Under each motor of our drone, wires, clamps and the end of the arm tube lie open to rotor wash and wet grass. This cover encloses them and holds a navigation lamp. It carries only itself and the 6 g lamp, but shakes with the rotor.

Origin: the tube's axis below the motor's axis; x outward, z up.

- Motor base: underside at z = 19. It is 71.2 mm across for its first 4.2 mm, and 76 above. Four M2.5 threads open downwards at radius 33, at 55, 125, 235 and 305 degrees from x.
- Tube: 28 mm diameter, arriving from -x and ending at x = 24.
- Two clamps at x = ±14, 8 wide, reaching y = ±22 and down to z = -17.5.
- Lamp: 22 mm diameter, 8 long, facing outward, with a lead from the tube.
- The speed controller's hood reaches in from behind to x = -40, y = ±10, z = 19 to 27.5.

80 a year.

A bowl, a keel and a nose in one hollow piece would need a costly mould with side cores. Powder printing in PA12 makes it without supports, and the nylon stands shaking. The wall is 1.6 mm, also on the bowl's slope beside the keel. With its inside moved in only sideways, the slope would be 0.9 mm thick, which still prints but is a weak spot under shaking; so its inside is also raised by 0.9 mm.

The bowl is 75 mm across and its rim rises 4 mm round the motor's base with 0.3 mm of play. Twelve notches in the rim hardly vent it: they end 2 mm above the base's underside, so air must still pass the 0.3 mm of play. It vents through the keel's open back. Bosses meet the four threads; each screw head pulls on 4 mm of plastic and is reached from below through a channel open to the outside. These channels also cut through the keel's walls. Bosses that began only at z = 4 would leave four slots there, 3 to 4 mm wide and 12 mm high, that let in spray and grass. So the bosses run down into the keel's slope, which closes the slots and still clears the clamps by 0.8 mm.

The keel is 54 mm wide, which clears the clamps. Its floor lies at z = -16.5, higher than the clamps' lowest point, so they stand out through two openings 8.8 mm long. These also drain it. Behind, the keel is cut away on a slant to let the tube in, and its open top clears the controller's hood.

The nose ends at x = 44 with a seat of 22.2 mm, 8 mm deep, and a 12 mm hole for the lamp's lead.

The model, in CadQuery:

```python
"""Pod."""

import math
import cadquery as cq


def sin(degrees):
    return math.sin(math.radians(degrees))


def cos(degrees):
    return math.cos(math.radians(degrees))


def polar(radius, angle):
    return radius * cos(angle), radius * sin(angle)


CLEAR = {2: 2.4, 2.5: 2.9, 3: 3.4, 4: 4.5}
WALL = 1.6
MOTOR_Z = 19
MOTOR_D = 76
MOTOR_BOLTS = (14, 18)
SADDLE_T = 8
POD_SCREWS = [polar(33, a) for a in (55, 125, 235, 305)]
POD_LIP, POD_RIM, POD_KEEL, POD_BOTTOM, POD_NOSE, LAMP_D, LAMP_L = 4, 4, 27, -16.5, 44, 22, 8
POD_VENTS = [*range(-40, 41, 16), *range(74, 107, 16), *range(254, 287, 16)]


def pod_body(inset):
    """A bowl under the motor, a keel round the tube and a nose for the lamp; origin on the tube's axis."""
    r, top = MOTOR_D / 2 - 0.5 - inset, MOTOR_Z + POD_RIM + inset
    lift = 0.54 * inset  # with it the bowl's slope moves in squarely, and keeps the full wall
    keel = (
        cq.Workplane("XY")
        .box(104 - 2 * inset, 2 * (POD_KEEL - inset), top - POD_BOTTOM - inset, centered=(False, True, False))
        .translate((-70 + inset, 0, POD_BOTTOM + inset))
    )
    for way in (-1, 1):
        for point, out in (
            ((0, way * POD_KEEL, -8), (0, way * 0.8, -1)),
            ((19, way * POD_KEEL, 0), (1, way * 1.1, 0)),
        ):
            outside = (
                cq.Workplane(cq.Plane(origin=point, normal=out))
                .workplane(offset=-inset)
                .rect(300, 300)
                .extrude(50)
            )
            keel = keel.cut(outside)
    keel = keel.edges("not >Z").fillet(3 - inset)

    bowl_profile = (
        cq.Sketch()
        .polygon([(0, top), (r, top), (r, 10 + lift), (24 - inset, 1 + lift), (0, 1 + lift), (0, top)])
        .vertices(">>Y[1]")
        .fillet(8)
    )
    bowl = cq.Workplane("XZ").placeSketch(bowl_profile).revolve(360, (0, 0, 0), (0, 1, 0))

    tip = POD_NOSE - 6 * inset
    nose_profile = (
        cq.Sketch()
        .polygon([(20, 0), (tip, 0), (tip, 13 - inset), (34, 16 - inset), (20, 16 - inset), (20, 0)])
        .vertices(">>Y[1]")
        .fillet(1)
    )
    nose = cq.Workplane("XY").placeSketch(nose_profile).revolve(360, (0, 0, 0), (1, 0, 0))
    return keel.union(bowl).union(nose)


bosses = (
    cq.Workplane("XY", origin=(0, 0, -12))
    .pushPoints(POD_SCREWS)
    .circle(8.6 / 2)
    .extrude(MOTOR_Z + 12)  # down into the keel's slope, to wall off the screw's channel
    .intersect(pod_body(WALL / 2))
)

# a band along the keel's crease
band = (
    cq.Workplane("XY")
    .box(51, 2 * POD_KEEL + 1.6, 2)
    .edges("|Y")
    .fillet(0.9)
    .translate((-7.5, 0, -7.5))
)

tail = (
    cq.Workplane("XZ")
    .polyline([(-80, -20), (-25, -20), (-50, 11), (-50, 25), (-80, 25)])
    .close()
    .extrude(35, both=True)
)

part = pod_body(0).union(band).cut(pod_body(WALL)).union(bosses).cut(tail)

for x, y in POD_SCREWS:
    screw = cq.Workplane("XY").center(x, y).circle(CLEAR[2.5] / 2).extrude(MOTOR_Z)
    channel = (
        cq.Workplane("XY", origin=(0, 0, -10))
        .center(1.15 * x, 1.15 * y)
        .slot2D(0.3 * math.hypot(x, y) + 5.4, 5.4, math.degrees(math.atan2(y, x)))
        .extrude(MOTOR_Z - POD_LIP + 10)
    )
    part = part.cut(screw).cut(channel)

vent = cq.Workplane("XY").box(8, 5.5, 4).translate((MOTOR_D / 2, 0, MOTOR_Z + POD_RIM))
for angle in POD_VENTS:
    part = part.cut(vent.rotate((0, 0, 0), (0, 0, 1), angle))

# the straps stand out through the keel, which also drains there
straps = (
    cq.Workplane("XY", origin=(0, 0, -16))
    .pushPoints([(-MOTOR_BOLTS[0], 0), (MOTOR_BOLTS[0], 0)])
    .box(SADDLE_T + 0.8, 24, 8)
)
cross_hole = cq.Workplane("XZ", origin=(4, 0, -1)).circle(4.5 / 2).extrude(30, both=True)
lamp = cq.Workplane("YZ", origin=(POD_NOSE, 0, 0)).circle((LAMP_D + 0.2) / 2).extrude(-LAMP_L)
lamp_wires = cq.Workplane("YZ", origin=(POD_NOSE, 0, 0)).circle(12 / 2).extrude(-20)

result = part.cut(straps).cut(cross_hole).cut(lamp).cut(lamp_wires)
```
